Seven power and control units of a 24 V field robot go on one plate, fitted on the bench and slid in as a set. It lies on two cross tubes, 25 mm wide, at y = -105 and 90 from its middle, each with M6 threads at x = ±158.

Each unit has a 3 mm foot with two 4.5 mm holes, opposite each other about its middle. Middles, with the offset of each hole (mm):

- motor driver (-10, -105), ±(39, 30)
- converter (100, -105), ±(0, 43)
- contactor (-115, -15), ±(31, 0)
- fuse block (-125, 85), ±(0, 36)
- receiver (-60, 95), ±(0, 28)
- controller box (55, 60), ±(40, 55)
- pump fuse (152, -25), ±(0, 24)

Nothing may stick out below. The driver runs warm. All of it lies inside the closed body. 20 a year.

Once the plate is in, a nut underneath is hard to reach, so the units screw into the plate itself. That sets the thickness. An M4 × 8 screw through a 3 mm foot leaves 5 mm of thread, and a 5 mm plate uses all of it with nothing sticking out below.

I choose 6061-T6 aluminium, which takes a clean thread, spreads the driver's heat and needs no coating inside the body. The plate weighs 1.5 kg.

It is laser-cut to 340 × 320 mm with 8 mm corners, then drilled and tapped with fourteen M4 holes, two for each of the seven units. Four 7 mm holes over the cross tubes take the M6 screws, with half a millimetre of play all round for the welded frame.

The part in FreeCAD (millimetres):

```python
"""Electronics plate."""

import FreeCAD as App
import Part
from FreeCAD import Vector

M4 = 4  # major diameter
PLATE_BEARER_YS = (220, 415)
PLATE_T = 5
PANEL_HOLE = 7
EPLATE_W = 340
EPLATE_L = 320
EPLATE_Y = 325
EPLATE_SCREW_X = 158
# x, y, dx, dy
DRIVER, CONVERTER, CONTACTOR = (-10, 220, 39, 30), (100, 220, 0, 43), (-115, 310, 31, 0)
FUSE_BLOCK, RECEIVER, BOX = (-125, 410, 0, 36), (-60, 420, 0, 28), (55, 385, 40, 55)
PUMP_FUSE = (152, 300, 0, 24)
MOUNTS = (DRIVER, CONVERTER, CONTACTOR, FUSE_BLOCK, RECEIVER, BOX, PUMP_FUSE)
MOUNT_SCREWS = [(x + s * dx, y + s * dy) for x, y, dx, dy in MOUNTS for s in (-1, 1)]
EPLATE_SCREWS = [(s * EPLATE_SCREW_X, y) for s in (-1, 1) for y in PLATE_BEARER_YS]


def holes(d, spots):
    return [Part.makeCylinder(d / 2, PLATE_T + 2, Vector(x, y, -1)) for x, y in spots]


plate = Part.makeBox(EPLATE_W, EPLATE_L, PLATE_T, Vector(-EPLATE_W / 2, -EPLATE_L / 2, 0))
corners = [e for e in plate.Edges if e.BoundBox.ZLength > PLATE_T / 2]
plate = plate.makeFillet(8, corners)
plate = plate.cut(
    holes(PANEL_HOLE, [(x, y - EPLATE_Y) for x, y in EPLATE_SCREWS])
    + holes(M4, [(x, y - EPLATE_Y) for x, y in MOUNT_SCREWS])
)

result = plate
Part.show(result)
```
